In a one-bolt cable clamp, the bolt's force has to reach a plastic jaw that tilts to suit its cables. This part sits between the washer and the jaw's back.

- Force: 8.8 kN, held for decades outdoors.
- Washer: flat, 22 mm outside, 8.4 mm hole, always square to the bolt.
- Bolt: M8, through the part.
- The jaw tilts 14° one way and 9° the other, about an axis that crosses the bolt's axis 20.1 mm below the washer. The force must stay on the bolt's axis throughout, since an M8 bolt bears little bending.
- The jaw's back can be moulded to match the underside, within 42 mm across the tilt axis and 26 mm along it. Mean pressure on it should stay below 20 MPa.
- 500,000 a year.

The washer stays square while the jaw tilts, so the top must slide round under it. I give it a crown of 20.1 mm radius, centred on the tilt axis. It spans 14.5° each way, just more than the tilt, and the contact stays on the bolt's axis.

That contact is a line about 13 mm long carrying some 650 N/mm, so the plate is C45, hardened after forming. The softer washer may take a shallow mark.

An outline of 39 × 23 mm with R8 corners leaves about 700 mm² round the slot. Even if openings in the jaw's back take a quarter of that, the mean pressure is 17 MPa. The slot is 18.2 × 8.6 mm. At 14° the bolt's edge reaches about 8.7 mm from the middle, against 9.1 mm available.

One thickness, 3.04 mm, lets a press blank, curve and pierce it from strip. Zinc flake protects it from rust.

CAD program (FreeCAD, mm):

```python
"""Pressure plate, washer side up. The jaw tilts on pegs along x; their centre, the tilt axis, is at z = PEG_D / 2."""

from math import acos, cos, pi, sin
import FreeCAD as App
import Part
from FreeCAD import Vector

BACK_H = 21
BACK_R = 43
PEG_D = 3.3
PLATE_L, PLATE_W, PLATE_R = 39, 23, 8
PLATE_T, PLATE_SLOT = 3.04, (18.2, 8.6)
CROWN_R = 20.1  # under the washer, centred on the pegs, so that the load stays on the bolt's axis as the jaw rocks


def under_plate(inset=0):
    """What lies under the plate's top face, or inset below it: the crown, two flats, and the arch of the back."""
    centre = BACK_H - BACK_R
    blend = acos((BACK_R - CROWN_R) / (PEG_D / 2 - centre))
    crown = [Vector(-PLATE_W, (CROWN_R - inset) * sin(a), PEG_D / 2 + (CROWN_R - inset) * cos(a)) for a in (-blend, 0, blend)]
    front, rear = ([Vector(-PLATE_W, (BACK_R - inset) * sin(way * a), centre + (BACK_R - inset) * cos(a)) for a in (blend, pi / 4, pi / 2)] for way in (-1, 1))
    profile = Part.Wire([
        Part.Arc(*reversed(front)).toShape(),
        Part.LineSegment(front[0], crown[0]).toShape(),
        Part.Arc(*crown).toShape(),
        Part.LineSegment(crown[2], rear[0]).toShape(),
        Part.Arc(*rear).toShape(),
        Part.LineSegment(rear[2], front[2]).toShape(),
    ])
    return Part.Face(profile).extrude(Vector(2 * PLATE_W, 0, 0))


def slot(length, width, height):
    """A slot along Y, centred on the origin, from z = 0 up."""
    r = width / 2
    y = length / 2 - r
    profile = Part.Wire([
        Part.LineSegment(Vector(r, -y, 0), Vector(r, y, 0)).toShape(),
        Part.Arc(Vector(r, y, 0), Vector(0, y + r, 0), Vector(-r, y, 0)).toShape(),
        Part.LineSegment(Vector(-r, y, 0), Vector(-r, -y, 0)).toShape(),
        Part.Arc(Vector(-r, -y, 0), Vector(0, -y - r, 0), Vector(r, -y, 0)).toShape(),
    ])
    return Part.Face(profile).extrude(Vector(0, 0, height))


plate = Part.makeBox(PLATE_W, PLATE_L, 2 * BACK_H, Vector(-PLATE_W / 2, -PLATE_L / 2, 0))
corners = [e for e in plate.Edges if abs(e.CenterOfMass.z - BACK_H) < 1e-6]
plate = plate.makeFillet(PLATE_R, corners)
plate = plate.cut(slot(*PLATE_SLOT, 2 * BACK_H))
plate = plate.common(under_plate())
plate = plate.cut(under_plate(PLATE_T))

result = plate.removeSplitter()
Part.show(result)
```
